- Carries the ball screw nut that lifts a robot's tool shaft.
- Datum: shaft axis and the tops of four pillars, z = 0; x points to the arm's nose.
- Pillars: M5 threads at (−19, ±44) and (12, ±43) mm. The two rear ones hold hollow dowels, Ø8, that stand 4 mm above the pillar tops.
- Nut: outer ring Ø48, which hangs through; flange Ø64 on top, with six M4 screws on a 56 mm circle, the first at 30°. The flange's underside may lie 6 to 10 mm above the pillars.
- A sheet bracket stands on top with M4 screws at (−38, ±8).
- The nut must line up with a second nut below, on the same shaft.
- Loads: 350 N along the shaft in service, 0.5 kN sideways; an estimated 13 kN downward if the load falls.
- 1,500 a year.

The nut has to stand in line with the one below, and screws in clearance holes cannot ensure that. The two hollow dowels enter 8.02 mm seats, 4.5 mm deep, on the plate's underside. They set its position and take the side load, while four M5 screws, two of them through the dowels, clamp.

The plate is 8 mm thick, within the permitted 6 to 10 mm. That gives the nut's M4 screws 8 mm of thread, twice their diameter, and leaves 3.5 mm over the dowel seats.

The outline wraps the four pillars and the bracket's two threads with R6 corners, and leaves 12 mm of metal ahead of the 48 mm bore. In a fall each front pillar takes 13 × 19/31/2 = 4.0 kN, so the plate's bending there should be tested with a dropped load.

I mill it from 6061-T6, which puts bore and dowel seats on one accurate part, and anodise it.

The model, in CadQuery:

```python
"""Screw nut plate. Carries the screw nut on the frame's four pillars."""

import cadquery as cq

OUTER_ARM = 275
CLEAR = {3: 3.4, 4: 4.5, 5: 5.5, 6: 6.6, 8: 9}
LEAD_IN = 0.5
SLIP = 0.02
NUT_D = 48
NUT_PCD = 56
REAR_PILLAR = (-19, 44)
FRONT_PILLAR = (12, 43)
NUT_PLATE_THICK = 8
BUSH_D = 8
BUSH_DEEP = (4, 4.5)
NUT_PLATE = [(36, 17), (18, 48), (-26, 52), (-43, 17)]  # half outline
STAY_FOOT = (237, 8)


def mirrored(half):
    return [*half, *((x, -y) for x, y in half[::-1])]


PILLARS = mirrored([REAR_PILLAR]) + mirrored([FRONT_PILLAR])
STAY_FEET = mirrored([STAY_FOOT])

plate = (
    cq.Workplane("XY")
    .polyline(mirrored(NUT_PLATE))
    .close()
    .extrude(NUT_PLATE_THICK)
    .edges("|Z")
    .fillet(6)
    .faces(">Z")
    .workplane(origin=(0, 0, 0))
    .hole(NUT_D)
    .faces(">Z")
    .edges(cq.selectors.RadiusNthSelector(-1))
    .chamfer(LEAD_IN)
)

plate = (
    plate.faces(">Z")
    .workplane(origin=(0, 0, 0))
    .pushPoints(PILLARS)
    .hole(CLEAR[5])
)
bushes = cq.Workplane("XY").pushPoints(PILLARS[:2]).circle((BUSH_D + SLIP) / 2).extrude(BUSH_DEEP[1])
plate = plate.cut(bushes)

plate = (
    plate.faces(">Z")
    .workplane(origin=(0, 0, 0))
    .polarArray(NUT_PCD / 2, 30, 360, 6)
    .hole(4)
    .faces(">Z")
    .workplane(origin=(0, 0, 0))
    .pushPoints([(x - OUTER_ARM, y) for x, y in STAY_FEET])
    .hole(4)
)

result = plate
```
